- Closes the encoder chamber at the back of a servo motor and comes off for service.
- Datum: the chamber's rim face, on the shaft axis.
- The chamber is 106 mm across outside, with a bore of 99 mm that is 7 mm deep and has a 1.5 mm lead-in at its mouth.
- Four M4 threads face the lid at (±40, ±40) mm, in ears on the chamber's corners.
- The encoder's guard, 56 mm across, stands 4 mm out past the rim and must not be touched.
- Coolant spray from any side, IP65; 105 °C inside; knocks in handling.
- 10,000 a year.

Sealing and clearance over the guard shape this lid. It is die-cast in A380, turned on its inner side and painted.

A 6 mm spigot enters the 7 mm bore with 0.12 mm of play. The seal is a 96 × 1.5 mm O-ring in a groove on the spigot. The groove starts 2.2 mm in, past the bore's lead-in, and its root leaves 1.2 mm for the 1.5 mm cord: 20% squeeze. A radial seal doesn't depend on how evenly the four screws are tightened.

The 4 mm flange follows the chamber's outline, with an ear of 5.5 mm radius round each 4.5 mm screw hole. In the middle the lid rises to 9 mm. With a 2.5 mm roof, its inside lies 6.5 mm past the rim, 2.5 mm clear of the guard.

The part in CadQuery (millimetres):

```python
"""Lid."""

import math
import cadquery as cq

SLIP = 0.04
LID_SLIP = 0.12
LEAD_IN = 0.5
STOCK = 0.5
CAST_FILLET = 1.5
LID_ORING = (96, 1.5)
GLAND_DEPTH, GLAND_WIDTH = 0.8, 1.4  # O-ring grooves, in cords
CLEARANCE = {3: 3.4, 4: 4.5, 5: 5.5}
FRAME = 140
CHAMBER_R = 53
EAR_AT, EAR_R, EAR_TAPER, EAR_FLANK, EAR_BLEND = 40, 5.5, 3, 12, 2
LID_SCREWS = [(x, y) for x in (-EAR_AT, EAR_AT) for y in (-EAR_AT, EAR_AT)]
LID_REGISTER = 99
LID_FLANGE_T, LID_DEPTH, LID_CROWN_R, LID_CROWN_TOP_R, LID_EDGE_R = 4, 9, 50.5, 49, 2.5
LID_WALL, LID_SPIGOT, LID_GROOVE_AT, LID_INSIDE_R = 2.5, 6, 2.2, 46


def section(points):
    """Half a section through (radius, z) corners, to be revolved about Z."""
    return cq.Workplane("XZ").polyline(points).close()


def spigot_corners(register, length, groove_at, cord, seat=0, play=SLIP):
    """A spigot that points to -z from its seat, with its O-ring groove and lead-in."""
    r, root, far = (register - play) / 2, register / 2 - GLAND_DEPTH * cord, groove_at + GLAND_WIDTH * cord
    return [(r, seat), (r, seat - groove_at), (root, seat - groove_at), (root, seat - far), (r, seat - far), (r, seat - length + LEAD_IN), (r - LEAD_IN, seat - length)]


def ear_faces(radius, z):
    """Four ribs on the diagonals, each round about a lid screw, with flanks that run into the chamber."""
    flank = math.radians(EAR_FLANK)
    centre, root = EAR_AT * math.sqrt(2), CHAMBER_R - 8
    half = (centre + radius / math.sin(flank) - root) * math.tan(flank)
    u, v = centre + radius * math.sin(flank), radius * math.cos(flank)
    return [
        cq.Workplane("XY", origin=(0, 0, z))
        .transformed(rotate=(0, 0, 45 + 90 * k))
        .moveTo(root, -half)
        .lineTo(u, -v)
        .threePointArc((centre + radius, 0), (u, v))
        .lineTo(root, half)
        .close()
        for k in range(4)
    ]


def eared_drum(low, high, root_r, rim_r, ear_r):
    """A drafted drum with the four ears blended into it."""
    cone = cq.Solid.makeCone(root_r, rim_r, high - low, pnt=cq.Vector(0, 0, low))
    # The seam of the cone lies under an ear
    drum = cq.Workplane(obj=cone).rotate((0, 0, 0), (0, 0, 1), 45)
    for ear in ear_faces(ear_r, low):
        drum = drum.union(ear.extrude(high - low, taper=EAR_TAPER))
    return (
        drum.edges()
        .filter(lambda e: low + 1 < e.Center().z < high - 1 and math.hypot(e.Center().x, e.Center().y) < root_r)
        .fillet(EAR_BLEND)
    )


def lid_casting():
    spigot, end = LID_REGISTER / 2 + STOCK, -LID_SPIGOT - STOCK
    crown = (
        section([(0, end), (spigot, end), (spigot + 0.3, -STOCK), (CHAMBER_R - 1, LID_FLANGE_T), (LID_CROWN_R, LID_FLANGE_T), (LID_CROWN_TOP_R, LID_DEPTH), (0, LID_DEPTH)])
        .revolve(360, (0, 0, 0), (0, 1, 0))
        .edges("%CIRCLE")
        .filter(lambda e: abs(e.radius() - LID_CROWN_R) < 1e-3)
        .fillet(0.8)
        .faces(">Z")
        .edges("%CIRCLE")
        .fillet(LID_EDGE_R)
    )
    inside = (
        section([(0, end), (LID_INSIDE_R, end), (LID_INSIDE_R - 0.6, LID_DEPTH - LID_WALL), (0, LID_DEPTH - LID_WALL)])
        .revolve(360, (0, 0, 0), (0, 1, 0))
        .faces(">Z")
        .edges("%CIRCLE")
        .fillet(CAST_FILLET)
    )
    return eared_drum(-STOCK, LID_FLANGE_T, CHAMBER_R, CHAMBER_R - 0.3, EAR_R).union(crown).cut(inside)


turning = section(
    [(FRAME, 0), *spigot_corners(LID_REGISTER, LID_SPIGOT, LID_GROOVE_AT, LID_ORING[1], play=LID_SLIP), (0, -LID_SPIGOT), (0, -20), (FRAME, -20)]
).revolve(360, (0, 0, 0), (0, 1, 0))

screw_holes = cq.Workplane("XY", origin=(0, 0, -1)).pushPoints(LID_SCREWS).circle(CLEARANCE[4] / 2).extrude(LID_DEPTH + 2)

result = lid_casting().cut(turning).cut(screw_holes)
```
